The ground contact of a wearable seat's leg. It hangs clear in walking and carries the wearer in sitting.

Datum: the post's centre line, at the level of the rear edge of its end.
- The post is about 27 mm square. Its end slants, rising 20° toward the front.
- Its socket is 21.1 mm square with a roof 18 mm up. A round boss of 8.8 mm hangs from the roof and ends 7 mm up.
- A screw with a 12 mm washer, 1 mm thick, goes into the boss from below. Its head is 3.5 mm high and must never touch the floor.
- Load 736 N, twice that in a hard sit, with the leg leaning 15 to 25° so that its foot is behind its knee.
- Hard floors, wet or dusty, indoors and out. It must not slip, and must be replaceable.
- 40,000 a year.

Grip on wet floors and weather call for rubber: EPDM of about 70 Shore A, pressed in a mould that parts at the slanted shoulder.

The sole is parallel to the post's slanted end, so at 20° of lean it lies flat, and it is never more than 5° off. It is about 26 mm square and 9 mm thick, measured upright. Over that plan, less the screw's recess, the pressure is 736 / (26² − 133) = 1.4 MPa. The lower edges are rounded R3.5, so they roll instead of catching.

A spigot 21 mm square fills the socket up to its roof, so the middle of the sole is backed as well as its rim. A hole of 8.9 mm takes the boss.

From below, a 13 mm recess reaches up to the boss's end. There the washer holds the rubber by the rim round the hole, and the screw's head stays about 5 mm inside the sole.

The model, in CadQuery:

```python
"""Foot."""

from math import radians, tan
import cadquery as cq

DRAFT = 0.6
WASHER_D = 12
END_BOTTOM = -382
POST_W, POST_BOTTOM, FOOT_W, FOOT_H, FOOT_EDGE = 27.5, -400, 26, 9, 3.5
SOLE_SLANT = 20  # the shank's lean in sitting, so that the sole lies flat
POST_WALL, FOOT_BOSS_D, FOOT_BOSS_Z = 3.2, 8.8, -393


def downward(z):
    return cq.Plane(origin=(0, 0, z), xDir=(-1, 0, 0), normal=(0, 0, -1))


def slope(length, angle=DRAFT):
    return length * tan(radians(angle))


def block(plane, width, length, taper, r):
    face = cq.Sketch().rect(width, width).vertices().fillet(r)
    return cq.Workplane(plane).placeSketch(face).extrude(length, taper=taper)


def under_sole(drop=0):
    """All that lies under the post's slanted end, or so far below it; about the middle of the post, level with its rear edge."""
    rise = slope(POST_W / 2, SOLE_SLANT)
    return (
        cq.Workplane("YZ")
        .polyline([
            (-2 * POST_W, -3 * rise - drop),
            (2 * POST_W, 5 * rise - drop),
            (2 * POST_W, -3 * POST_W),
            (-2 * POST_W, -3 * POST_W),
        ])
        .close()
        .extrude(2 * POST_W, both=True)
    )


def foot_counterbore():
    return (
        cq.Workplane("XY", origin=(0, 0, -FOOT_H))
        .circle((WASHER_D + 1) / 2)
        .extrude(FOOT_H + FOOT_BOSS_Z - POST_BOTTOM, taper=1)
    )


def make_foot():
    """The spigot fills the post up to its roof, so that the whole sole is backed. The washer holds it by the rim of its hole."""
    x, spigot, high = FOOT_W / 2 + 0.1, POST_W / 2 - POST_WALL - 0.05, END_BOTTOM - POST_BOTTOM
    sole = (
        block(downward(high / 2 + 2), 2 * x, high + FOOT_H, DRAFT, r=4.5)
        .intersect(under_sole())
        .cut(under_sole(FOOT_H))
    )
    sole = sole.faces().filter(lambda f: f.normalAt().z < -0.5).edges().fillet(FOOT_EDGE)
    plug = block(cq.Plane.XY(), 2 * spigot, high, DRAFT, r=1.5).cut(under_sole(1))
    bore = cq.Workplane("XY").circle((FOOT_BOSS_D + 0.1) / 2).extrude(high)
    return sole.union(plug).cut(bore).cut(foot_counterbore())


result = make_foot()
```
